Where a hedge-shear blade enters its handle tube, rivet ends stand out and would scratch hands. A cover is wanted that hides them and finishes the joint.

From the cover's front end, in mm:
- Oval tube, 26 x 16.2, from 2 mm back; the cover arrives from the tube's rear.
- Rivets at 11 and 35. Front face: round heads, 11 across, 1.8 high. Back face: rolled ends, 9 across, 1.8 high.
- The next handle piece starts at 85.
- No cutting load, but it must not slide down the tube or rattle.
- Fitted by a push, with no extra fastener.
- Outdoor use, low cost, 120,000 a year.

With no cutting load, the cover can be moulded PP, which is cheap, shrugs off water and flexes enough for a snap. At 42 mm long it spans both rivets and stops well short of the next piece.

A plain tight bore could not pass the rivets, so a channel at least 12 mm wide and 20.2 mm high runs in from the front end, under a raised outer band. The rest of the bore has draft for its long core, and six narrow ribs grip the tube with 0.05 mm of press a side.

The snap uses a rivet that is already there. A 6 mm ramp on the back wall rides over the rear rivet's rolled end with 0.5 mm of interference; the end then drops into a 9.2 mm hole at 35 mm. The hole goes right through, so this one end is not hidden: it stays in sight, 2.4 mm below the band's face, where a hand sliding over the band does not rub on it. That still misses the brief, so a cap must be added: a PP disc 9.4 mm across and 2.2 mm thick, pressed into the hole once the cover has snapped on. Flush with the band, it hides the rivet's end and clears it by 0.2 mm. Because of the draft, the general wall goes from about 2 mm at the rear to 1.6 mm in front; a rounded bead stiffens each end.

The part in FreeCAD (millimetres):

```python
"""Ferrule."""

from math import radians, sqrt, tan
import FreeCAD as App
import Part
from FreeCAD import Vector

CORE_DRAFT = 0.6
RIVETS = (11, 35)
RIVET_HEAD = (11, 1.8)
RIVET_ROLL = (9, 1.8)
INNER = (26, 16.2)
LEAD_IN = 3.5
RIB_W, RIB_ANGLE, RIB_PRESS, RIB_LOW = 1.2, 62, 0.05, 0.15  # ribs that centre a tube in a drafted bore; the snap holds it
FERRULE_L, FERRULE_WALL, BEAD_L, BEAD_H, BAND_W, PANEL_R = 42, 2.2, 4.5, 1.2, 18, 3.5
CHANNEL = (12, INNER[1] + 2 * RIVET_HEAD[1] + 0.4)  # room for the rivet heads
BAND_DEPTH = CHANNEL[1] + 2 * FERRULE_WALL
SNAP_H, SNAP_W, SNAP_RAMP, SNAP_HOLE = 0.5, 6, 6, 9.2  # a ramp at the back snaps over the rear rivet's rolled end


def grown(size, by):
    return size[0] + 2 * by, size[1] + 2 * by


def polygon_face(points):
    return Part.Face(Part.makePolygon(points + points[:1]))


def oval(size, start, end, draft=0, edge=0):
    """An oval bar along Y that widens by draft toward its end, with edges rounded."""
    length = abs(end - start)
    flat, radius = (size[0] - size[1]) / 2, size[1] / 2
    wide = radius + length * tan(radians(draft))
    bar = polygon_face([
        Vector(-flat, start, -radius), Vector(-flat, start, radius),
        Vector(-flat, end, wide), Vector(-flat, end, -wide),
    ]).extrude(Vector(2 * flat, 0, 0))
    for side in (1, -1):
        x = side * flat
        profile = polygon_face([Vector(x, start, 0), Vector(x, start, radius), Vector(x, end, wide), Vector(x, end, 0)])
        bar = bar.fuse(profile.revolve(Vector(x, 0, 0), Vector(0, side, 0), 180))
    bar = bar.removeSplitter()
    if edge:
        bar = bar.makeFillet(edge, [e for e in bar.Edges if e.BoundBox.YLength < 0.01])
    return bar


def socket(tube, floor, mouth, short=2):
    """A drafted bore whose six straight ribs grip the tube; they start short of the mouth, with a lead-in."""
    flat, way = (tube[0] - tube[1]) / 2, 1 if mouth > floor else -1
    rib_end = mouth - way * short
    bore = oval(grown(tube, RIB_LOW), floor, mouth, CORE_DRAFT)
    grip = oval(grown(tube, -RIB_PRESS), floor, rib_end)
    rib = Part.makeBox(6, abs(rib_end - floor), RIB_W, Vector(tube[1] / 2 - 1, min(floor, rib_end), -RIB_W / 2))
    for side in (1, -1):
        for turn in (-RIB_ANGLE, 0, RIB_ANGLE):
            placed = rib.rotated(Vector(0, 0, 0), Vector(0, 1, 0), 90 - side * 90 + turn)
            placed = placed.translated(Vector(side * flat, 0, 0))
            bore = bore.cut(placed.cut(grip))
    lead_in = oval(grown(tube, RIB_LOW - 0.5), mouth - way * (short + LEAD_IN), mouth - way * (short - 0.5), 10)
    return bore.fuse(lead_in).removeSplitter()


def panel_blends(size, band, start, end):
    """The round corners of the two sunk panels that lie beside a band, between two rims."""
    side, reach = band / 2, band / 2 + PANEL_R
    bulge = PANEL_R * (1 - sqrt(0.5))
    z = -size[1]
    outline = Part.Wire([
        Part.LineSegment(Vector(0, start, z), Vector(reach, start, z)).toShape(),
        Part.Arc(
            Vector(reach, start, z), Vector(side + bulge, start + bulge, z), Vector(side, start + PANEL_R, z)
        ).toShape(),
        Part.LineSegment(Vector(side, start + PANEL_R, z), Vector(side, end - PANEL_R, z)).toShape(),
        Part.Arc(
            Vector(side, end - PANEL_R, z), Vector(side + bulge, end - bulge, z), Vector(reach, end, z)
        ).toShape(),
        Part.LineSegment(Vector(reach, end, z), Vector(0, end, z)).toShape(),
        Part.LineSegment(Vector(0, end, z), Vector(0, start, z)).toShape(),
    ])
    half = Part.Face(outline).extrude(Vector(0, 0, 2 * size[1]))
    whole = half.fuse(half.mirror(Vector(0, 0, 0), Vector(1, 0, 0))).removeSplitter()
    return whole.common(oval(size, start, end))


def ferrule_bore():
    length = RIVETS[1] + RIVET_HEAD[0] / 2
    spread = length * tan(radians(CORE_DRAFT))
    # the channel's corners have a radius of 1 at its narrow end
    side, corner_z = CHANNEL[0] / 2, CHANNEL[1] / 2 - 1
    channel = polygon_face([
        Vector(-side - spread, 0, -corner_z), Vector(side + spread, 0, -corner_z),
        Vector(side, length, -corner_z), Vector(-side, length, -corner_z),
    ]).extrude(Vector(0, 0, 2 * corner_z))
    rounded = oval((CHANNEL[0], 2), length, 0, CORE_DRAFT)
    for z in (corner_z, -corner_z):
        channel = channel.fuse(rounded.translated(Vector(0, 0, z)))
    channel = channel.removeSplitter()
    start, crest = RIVETS[1] - SNAP_HOLE / 2 - 1, SNAP_H - INNER[1] / 2 - RIVET_ROLL[1]
    snap = polygon_face([
        Vector(-SNAP_W / 2, start - SNAP_RAMP, crest - 1), Vector(-SNAP_W / 2, FERRULE_L, crest - 1),
        Vector(-SNAP_W / 2, FERRULE_L, crest), Vector(-SNAP_W / 2, start, crest),
    ]).extrude(Vector(SNAP_W, 0, 0))
    return socket(INNER, FERRULE_L, 0).fuse(channel).removeSplitter().cut(snap)


body = grown(INNER, FERRULE_WALL)
root_x, root_z = BAND_W / 2 + 1, INNER[1] / 4
top_x, top_z = BAND_W / 2 - 0.5, BAND_DEPTH / 2
ferrule = polygon_face([
    Vector(root_x, 0, root_z), Vector(top_x, 0, top_z), Vector(-top_x, 0, top_z), Vector(-root_x, 0, root_z),
    Vector(-root_x, 0, -root_z), Vector(-top_x, 0, -top_z), Vector(top_x, 0, -top_z), Vector(root_x, 0, -root_z),
]).extrude(Vector(0, FERRULE_L, 0))
ferrule = ferrule.makeFillet(1.5, [e for e in ferrule.Edges if e.BoundBox.YLength > 1])
ferrule = ferrule.fuse(oval(body, 0, FERRULE_L)).removeSplitter()
for start in (0, FERRULE_L - BEAD_L):
    ferrule = ferrule.fuse(oval(grown(body, BEAD_H), start, start + BEAD_L, edge=BEAD_H + 0.3)).removeSplitter()
ferrule = ferrule.fuse(panel_blends(grown(body, BEAD_H - 0.3), BAND_W, BEAD_L - 0.5, FERRULE_L - BEAD_L + 0.5))
ferrule = ferrule.removeSplitter().cut(ferrule_bore())
ferrule = ferrule.cut(Part.makeCylinder(SNAP_HOLE / 2, BAND_DEPTH, Vector(0, RIVETS[1], 0), Vector(0, 0, -1)))

result = ferrule.removeSplitter()
Part.show(result)
```
